A small drone's computer, camera and radios sit on this part, above the battery. Datum: its top face, middle of the motor square; z up, nose towards −y, mm.

- It stands on four lugs of the lower frame: y −17 and 25.5, outer faces x ±41, tops z −18, level M2 threads at z −20.5. Horns stop the legs at y −14.22 and 22.72.
- Above: circuit board, and a guard whose posts stand on it, on shared M2 screws at (±40.3, −17 and 25.5), reaching 3.7 deep; 2 mm locating pins at (−39, −10.5) and (39.5, 17).
- Camera, 70.7 wide, stands at y −38 to −27.5; its bracket takes M1.6 screws from below at (−37.4, −24.6) and (19.5, −24.6).
- Flight controller hangs at z −4.5 from M1.6 screws at (25.2, −8.1), (34, −8.1), (34, 11).
- Battery top at z −3.6; its 10 wide strap rises behind y 34.8.
- Two sleeved leads, 5.7 x 3.2 together, pass down at (−28.7, −23.9) and need tying.
- A ranging board, y −13 to 9, is stuck upright at x −42.5 and needs backing down to z −23.
- Landing: 19 N downwards. 20 a year.

Deck and legs are milled from one piece of 7075-T6, so no fasteners are needed between them.

The deck is 1.5 mm thick with large windows. Each leg is 2.5 mm thick down to z −18, then steps to 1.45 mm. The step stands on the lug, so the 19 N of a landing bypasses the level screws. The thin end slides down outside the lug with 0.05 mm play, and a 0.8 mm chamfer leads it in.

A 1.5 mm deck is too thin for the board's M2 screws. The leg roots are therefore 6.5 mm deep and tapped for 4.4 mm, where the screws use 3.7 mm. Three 3 mm bosses bring the flight controller's seats to z −4.5.

At the rear a tab with a 12.5 x 2.8 mm eye takes the strap. The leads have their own slot, with a lug below its edge to tie them to. Another lug, 12 mm wide and as long as the legs, backs the ranging board.

The part in CadQuery (millimetres):

```python
"""Upper frame. Origin on the top face."""

import cadquery as cq

SIDES = (-1, 1)
PITCH = {1.6: 0.35, 2: 0.4}
CLEAR = {1.6: 1.8, 2: 2.2}
MOTOR_AT = 40
FRAME_Z = 24.5  # the lower frame's underside, above the floor
SIDE_RAIL_W = 2
POST_YS = (-17, 25.5)  # lugs, legs and guard posts stand in line
LUG_H = 7
LUG_HOLE_Z = 4.5
DECK_Z, DECK_T = 49.5, 1.5  # its top face
DECK_X, DECK_REAR, DECK_KNEE = 42.5, 29, -20.5
SHELF_X, SHELF_Y = 33, -37
NOTCH_X0, NOTCH_X1, NOTCH_Y = -11, 21, -28
DECK_R = 2.5
MIDDLE_WINDOW, LEAD_SLOT = (-18, -23, 18, 24.5), (-34, -27.9, -22, -22.25)  # x0, y0, x1, y1
DECK_WINDOWS = [MIDDLE_WINDOW, LEAD_SLOT, (-35, -18.5, -22, 24.5), (22, -19.5, 36.5, -13.5), (22, -4.5, 36.5, 7.5)]
EYE_X, EYE_REAR, EYE_SLOT, EYE_Y = 8, 35.5, (12.5, 2.8), 31.6  # the tab that the battery strap is drawn through
LEG_L, LEG_TOP_W, LEG_END_W = 23, 7, 4.6
LEG_GAP, LEG_LEAD = 0.05, 0.8  # play at each lug and horn, and the chamfer on a leg's end
LEG_T, LEG_END_T = 2.5, DECK_X - MOTOR_AT - SIDE_RAIL_W / 2 - LEG_GAP
BOSS_X, BOSS_H, BOSS_TAP, TAP_RUNOUT = 38, 6.5, 4.4, 0.8  # the leg's root takes the guard's screw
GUARD_SCREW_X = 40.3
FC_BOSS_D, FC_BOSS_H = 4, 3
UWB_LUG = (-8, 4)  # y0, y1; as long as a leg, so that it backs the ranging board's socket
TIE_LUG = (-31.5, -25.5, 1.5)  # x0, x1, thickness; the battery leads are tied to it
DOWELS = [(-39, -10.5), (39.5, 17)]
DOWEL_D = 2
LEG_HOLE_Z = FRAME_Z + LUG_HOLE_Z - DECK_Z
LEG_STEP_Z = FRAME_Z + LUG_H - DECK_Z
POSTS = [(sx * GUARD_SCREW_X, y) for sx in SIDES for y in POST_YS]
CAMERA_Y = -27.5  # its back
VISION_T = 0.8
BRACKET_SCREW_XS, BRACKET_FOOT_D = (-37.4, 19.5), 4.2
BRACKET_Y = CAMERA_Y + VISION_T
BRACKET_SCREW_Y = BRACKET_Y + BRACKET_FOOT_D / 2
FC_AT = (29.6, -1.4)
FC_HOLES = [(4.4, -6.7), (-4.4, -6.7), (-4.4, 12.4)]
FC_SCREWS = [(FC_AT[0] - x, FC_AT[1] + y) for x, y in FC_HOLES]


def block(x0, y0, z0, x1, y1, z1):
    """A box between two corners."""
    return (
        cq.Workplane("XY")
        .box(abs(x1 - x0), abs(y1 - y0), abs(z1 - z0), centered=False)
        .translate((min(x0, x1), min(y0, y1), min(z0, z1)))
    )


def rounded(x0, y0, x1, y1, r):
    """A block as thick as the deck, with rounded corners."""
    return block(x0, y0, 0, x1, y1, -DECK_T).edges("|Z").fillet(r)


def leg_width(z):
    """A leg tapers from under its root to its end."""
    return LEG_TOP_W + (LEG_END_W - LEG_TOP_W) * max(-z - BOSS_H, 0) / (LEG_L - BOSS_H)


def make_deck():
    inside_corners = [
        cq.Vector(x, y, -DECK_T / 2)
        for x, y in ((NOTCH_X0, NOTCH_Y), (NOTCH_X1, NOTCH_Y), (-EYE_X, DECK_REAR), (EYE_X, DECK_REAR))
    ]
    deck = (
        cq.Workplane("XY")
        .polyline([
            (-DECK_X, DECK_REAR), (-DECK_X, DECK_KNEE), (-SHELF_X, SHELF_Y), (NOTCH_X0, SHELF_Y), (NOTCH_X0, NOTCH_Y),
            (NOTCH_X1, NOTCH_Y), (NOTCH_X1, SHELF_Y), (SHELF_X, SHELF_Y), (DECK_X, DECK_KNEE), (DECK_X, DECK_REAR),
        ])
        .close()
        .extrude(-DECK_T)
        .union(rounded(-EYE_X, 2 * DECK_REAR - EYE_REAR, EYE_X, EYE_REAR, 1.5))
        .edges("|Z")
        .filter(lambda e: any((e.Center() - p).Length < 0.01 for p in inside_corners))
        .fillet(DECK_R)
    )
    for window in DECK_WINDOWS:
        deck = deck.cut(rounded(*window, DECK_R))
    w, h = EYE_SLOT
    return deck.cut(rounded(-w / 2, EYE_Y - h / 2, w / 2, EYE_Y + h / 2, 1.1))


frame = make_deck()
for s in SIDES:
    for y in POST_YS:
        frame = frame.union(block(s * BOSS_X, y - LEG_TOP_W / 2, 0, s * DECK_X, y + LEG_TOP_W / 2, -BOSS_H))
        side = cq.Workplane("YZ", origin=(s * DECK_X, 0, 0))
        for thick, end in ((LEG_T, LEG_STEP_Z), (LEG_END_T, -LEG_L)):  # the step stands on the lower frame's lug
            leg = (
                cq.Workplane("YZ", origin=(s * DECK_X, 0, 0))
                .polyline([
                    (y - LEG_TOP_W / 2, -BOSS_H), (y - leg_width(end) / 2, end),
                    (y + leg_width(end) / 2, end), (y + LEG_TOP_W / 2, -BOSS_H),
                ])
                .close()
                .extrude(-s * thick)
            )
            frame = frame.union(leg)
        frame = frame.cut(side.center(y, LEG_HOLE_Z).circle(CLEAR[2] / 2).extrude(LEG_T, both=True))

frame = frame.union(block(-DECK_X, UWB_LUG[0], 0, -DECK_X + LEG_END_T, UWB_LUG[1], -LEG_L))
frame = (
    frame.faces("<Z")
    .edges("|Y")
    .filter(lambda e: abs(e.Center().x) < DECK_X - LEG_LEAD)
    .chamfer(LEG_LEAD)
)
frame = frame.union(block(TIE_LUG[0], LEAD_SLOT[3], 0, TIE_LUG[1], LEAD_SLOT[3] + TIE_LUG[2], -BOSS_H))

frame = frame.pushPoints(FC_SCREWS).circle(FC_BOSS_D / 2).extrude(-(DECK_T + FC_BOSS_H))
frame = frame.pushPoints(FC_SCREWS).hole(1.6)
frame = frame.pushPoints(DOWELS).hole(DOWEL_D)
frame = frame.pushPoints(POSTS).hole(2, BOSS_TAP)
frame = frame.pushPoints(POSTS).hole(2 - PITCH[2], BOSS_TAP + TAP_RUNOUT)
frame = frame.pushPoints([(x, BRACKET_SCREW_Y) for x in BRACKET_SCREW_XS]).hole(CLEAR[1.6])

result = frame
```
